- Lines a guide boss, so that a tube mixer's clamping plate slides and swings on a bare stainless post without lubricant.
- Heights in mm from the boss's top face, downward.
- Boss: 44 across, bore 26, 66 long, widened to 27 over the last 3.5.
- Post: 22 across. One post has a groove 17 wide, which the sleeve must pass.
- A 6 mm clamp screw comes through one side of the boss at 30 and must reach the post. It presses with 1.7 kN, which the far side of the sleeve takes.
- The two posts stand 351 apart. When the plate swings on one, its far end may droop by 4 at most.
- Raising and lowering drag the sleeve both ways along the boss.
- 4 to 40 °C; wiped with 70% ethanol.
- Each machine has two: 2,400 a year.

Acetal slides dry on stainless steel and withstands ethanol. At 2,400 a year the sleeve is turned from rod, without a mould.

Its length follows from the droop. The bore is 22.6 mm, and the 0.6 mm of play lets the plate slide on two posts without jamming. Over the boss's full 66 mm this gives 0.6 x 351 / 66 = 3.2 mm at the far end; half the length would double it. The length also bridges the post's groove, and 1 mm lead-ins at both mouths ease the sleeve past its edges.

The clamp's force spreads to about 1,700 / (22 x 66) = 1.2 MPa on average. The screw passes through an 8 mm hole in one wall only, so the wall opposite stays whole.

The outside is 26.08 mm, a light press fit. As acetal relaxes with time, the fit is not relied on alone: a 31 mm rim stops the sleeve downward, and a 26.7 mm barb snaps into the boss's recess and stops it upward.

CAD program (CadQuery, mm):

```python
"""Sleeve."""

import cadquery as cq

BOSS_H = 41
NECK_L = 25
SLEEVE_D, SLEEVE_PRESS, SLEEVE_BORE, SLEEVE_LEAD = 26, 0.08, 22.6, 1
SLEEVE_L, SLEEVE_HOLE = BOSS_H + NECK_L, 8  # it lines the whole boss, and the knob's screw passes through it
BARB_D, BARB_LEAD, BARB_L = 26.7, 2, 3.1  # a barb at the sleeve's tip snaps into a recess in the neck
SLEEVE_RIM_D, SLEEVE_RIM_T = 31, 2
KNOB_Z = 11  # above the plate
SLEEVE_SEAT = SLEEVE_D + SLEEVE_PRESS
SLEEVE_PROFILE = [(SLEEVE_D - 0.6, 0), (BARB_D, BARB_LEAD), (BARB_D, BARB_L), (SLEEVE_SEAT, BARB_L),
                  (SLEEVE_SEAT, SLEEVE_L), (SLEEVE_RIM_D, SLEEVE_L), (SLEEVE_RIM_D, SLEEVE_L + SLEEVE_RIM_T)]  # diameter, and height above the tip

sleeve = (  # the rim's underside is z = 0
    cq.Workplane("XZ")
    .polyline([(0, -SLEEVE_L), *[(d / 2, z - SLEEVE_L) for d, z in SLEEVE_PROFILE], (0, SLEEVE_RIM_T)])
    .close()
    .revolve(360, (0, 0, 0), (0, 1, 0))
    .faces(">Z").workplane()
    .hole(SLEEVE_BORE)
    .edges(cq.selectors.RadiusNthSelector(0))
    .chamfer(SLEEVE_LEAD)
)
screw_hole = (
    cq.Workplane("YZ", origin=(0, 0, KNOB_Z - BOSS_H))
    .circle(SLEEVE_HOLE / 2)
    .extrude(SLEEVE_D)
)

result = sleeve.cut(screw_hole)
```
